- Side member of a tracked carrier's chassis, just outboard of the near track. It carries the supply cable's bracket and one side of a rear plate.
- Datum: the rail's front end and its lengthwise axis. The chassis is 2,560 mm long.
- Four cross members, 60 mm high, meet its inner side at 240, 1,110, 1,690 and 2,530 mm. The first three are tied to the main chassis; the last joins only the two side members.
- M6 screws enter its outer side at 1,400, 1,555 and 1,615 mm, 12 mm above the axis.
- A tilting deck comes down to 55 mm above the axis at the front end. A 25 mm finger gap must remain.
- Loads: 300 N of cable pull, and 1 kN downward at the rear end if someone steps on it.
- Damp greenhouse, soil and spray.
- Five a year.

The rear end decides the section. Behind the third cross member the rail overhangs 840 mm, so 1 kN gives 840 N m. A 60 × 60 × 4 mm tube has a section modulus of about 14.5 cm³, which makes roughly 58 MPa, well inside S235.

The height is also the most that fits: 30 mm above the axis leaves the 25 mm finger gap under the lowered deck. It matches the 60 mm cross members, so their ends can be welded all round.

The rail is one length of stock tube, sawn square at 2,560 mm. A 4 mm wall is too thin for a loaded M6 thread, so the outer wall gets three drilled holes of 12.2 mm for threaded bushes, welded in flush. The inner wall stays whole. Powder coating after welding protects it.

The part in CadQuery (millimetres):

```python
"""Near chassis rail."""

import cadquery as cq

TAPPED_BUSH_HOLE = 12.2
BEAM = (100, 100, 5)
BEAM_Z = 250
SPINE = (50, 150, 5)
RAIL = (60, 60, 4)
CHASSIS_X = -210
CHASSIS_END = 2350
SPINE_Z = BEAM_Z + BEAM[1] / 2 + SPINE[1] / 2
RAIL_Z = SPINE_Z + SPINE[1] / 2 + RAIL[1] / 2
COUPLER_SCREW_XS = (1345, 1405)
COUPLER_SCREW_Z = 492
CLIP_X = 1190


def box_tube(size, x0, x1):
    """Box section (wide, high, wall) along X."""
    wide, high, wall = size
    section = cq.Workplane("YZ", origin=(x0, 0, 0))
    outer = section.rect(wide, high).extrude(x1 - x0).edges("|X").fillet(2 * wall)
    inner = (
        section.rect(wide - 2 * wall, high - 2 * wall)
        .extrude(x1 - x0)
        .edges("|X")
        .fillet(wall)
    )
    return outer.cut(inner)


def make_far_chassis_rail():
    return box_tube(RAIL, 0, CHASSIS_END - CHASSIS_X)


holes = (
    cq.Workplane("XZ")
    .pushPoints([(x - CHASSIS_X, COUPLER_SCREW_Z - RAIL_Z) for x in (*COUPLER_SCREW_XS, CLIP_X)])
    .circle(TAPPED_BUSH_HOLE / 2)
    .extrude(RAIL[0])
)

result = make_far_chassis_rail().cut(holes)
```
